Each leg of a spraying drone joins the body through one of these, and 80,000 a year are needed. Taking the outer face of the body's plastic wall at its lower edge as zero, the wall is 4 mm thick, has two 5.5 mm holes 12 and 32 mm up, and a second wall stands 36 mm inside it; the leg is a 22.2 mm tube whose top end is centred 17 mm inside and 10 mm below zero, sloping down and outward at 14 degrees to the wall, with a 4.5 mm cross hole 24 mm from its end. A hard landing pushes up with 910 N and inward with 415 N through one leg, and mud and hose water reach the joint.

The upward push shouldn't hang on two screws in plastic holes. So the casting stands inside the wall and has a ledge about 3 mm deep under its lower edge. Over the 28 mm width, 910 N presses on the nylon with about 12 MPa. Two M5 screws from outside hold the 7 mm plate against the wall and take the inward push and the tilting. The plate is tapped for them, so no nuts are needed inside.

The leg enters a bore 40 mm deep. It is drilled to 22.5 mm, for an easy fit on a painted tube, and the wall round it is about 3 mm. An M4 bolt crosses it between two bosses, 34 mm over both. A rib ties the socket's closed top to the plate.

A380 die casting gives this sloping shape in one piece. The mould parts on the middle plane and has two slides, and one jig drills bore, cross hole and threads.

The part in CadQuery (millimetres):

```python
"""Leg socket. Bolted to the inside of the frame's wall; the wall's lower edge stands on its ledge."""

import math
import cadquery as cq

DRAFT = 1
CAST_DRAFT = 2
CORE_DRAFT = 3
M4_CLEAR = 4.5
FRAME_WALL = 4
FRAME_LOW = 502
WAIST_X = 157
LEG_BOLTS_Z = (12, 32)
SOCKET_WALL = 3
SPLAY = 15
TRACK_X = 266
SKID_Z = 22
LEG_D = 22.225
LEG_BORE = 22.5
LEG_TOP_Z = 492
TEE_PAD = 17
TEE_STOP = 15
SOCKET_DEPTH, SOCKET_BOLT, SOCKET_W, SOCKET_TOP, SOCKET_T = 40, 24, 28, 42, 7
LEG_L = (LEG_TOP_Z - SKID_Z) / math.cos(math.radians(SPLAY)) - TEE_STOP


def tan(angle):
    return math.tan(math.radians(angle))


def pad_both(points, width, draft):
    """Extrudes an outline to both sides of a parting plane."""
    half = cq.Workplane("XZ").polyline(points).close().extrude(width / 2, taper=draft)
    return half.union(half.mirror("XZ"))


def turned(profile, on):
    """Revolves a profile of (radius, height) about the frame's z."""
    return cq.Workplane("XZ").polyline(profile).close().revolve(360, (0, 0, 0), (0, 1, 0)).val().moved(on)


def at_wall(right, y):
    """A frame on the outside of the waist, at its lower edge: x out of the wall, z up along it."""
    return cq.Location((right * WAIST_X, y, FRAME_LOW), (0, 0, 1), 90 - 90 * right) * cq.Location((0, 0, 0), (0, 1, 0), -DRAFT)


def at_leg(right, y):
    """A frame where a leg meets its skid: z up the leg, x outward."""
    return cq.Location((right * TRACK_X, y, SKID_Z), (0, 0, 1), 90 - 90 * right) * cq.Location((0, 0, 0), (0, 1, 0), -SPLAY)


LEG_SEAT = at_wall(1, 0).inverse * at_leg(1, 0) * cq.Location((0, 0, TEE_STOP + LEG_L))

r, face, back = LEG_D / 2 + SOCKET_WALL + 0.3, -FRAME_WALL, -FRAME_WALL - SOCKET_T
bolts = [(0, z) for z in LEG_BOLTS_Z]
cross = (LEG_SEAT * cq.Location((0, 0, -SOCKET_BOLT))).toTuple()[0]

socket = (
    cq.Workplane(obj=turned([(0, 10), (1, 10), (r - 1.5, 2.8), (r, 0), (r, -SOCKET_DEPTH), (0, -SOCKET_DEPTH)], LEG_SEAT))
    .union(pad_both([(back + 2, -14), (face + 1, -14), (face + 3, -4), (face + 3, SOCKET_TOP), (back, SOCKET_TOP), (back, 0)], SOCKET_W, CAST_DRAFT))
    .union(pad_both([(face - 19, -4), (face - 2, -8), (face - 2, LEG_BOLTS_Z[0] - 1)], 4, CORE_DRAFT))
    .cut(cq.Workplane().box(10, 2 * SOCKET_W, SOCKET_TOP + 1, centered=(True, True, False)).translate((face + 5, 0, 0)))
)
for way in (1, -1):
    h = TEE_PAD - 8
    boss = cq.Solid.makeCone(10.5 / 2, 10.5 / 2 - h * tan(CORE_DRAFT), h, cq.Vector(cross[0], way * 8, cross[2]), cq.Vector(0, way, 0))
    socket = socket.union(cq.Workplane(obj=boss))

bore = turned([(0, LEG_BORE / 2 / tan(59)), (LEG_BORE / 2, 0), (LEG_BORE / 2, -SOCKET_DEPTH), (0, -SOCKET_DEPTH)], LEG_SEAT)
socket = (
    socket.cut(cq.Workplane(obj=bore))
    .cut(cq.Workplane("XZ", origin=cross).workplane(offset=-TEE_PAD).circle(M4_CLEAR / 2).extrude(2 * TEE_PAD))
    .cut(cq.Workplane("YZ", origin=(face, 0, 0)).pushPoints(bolts).circle(5 / 2).extrude(back - 1 - face))
)

result = socket
```
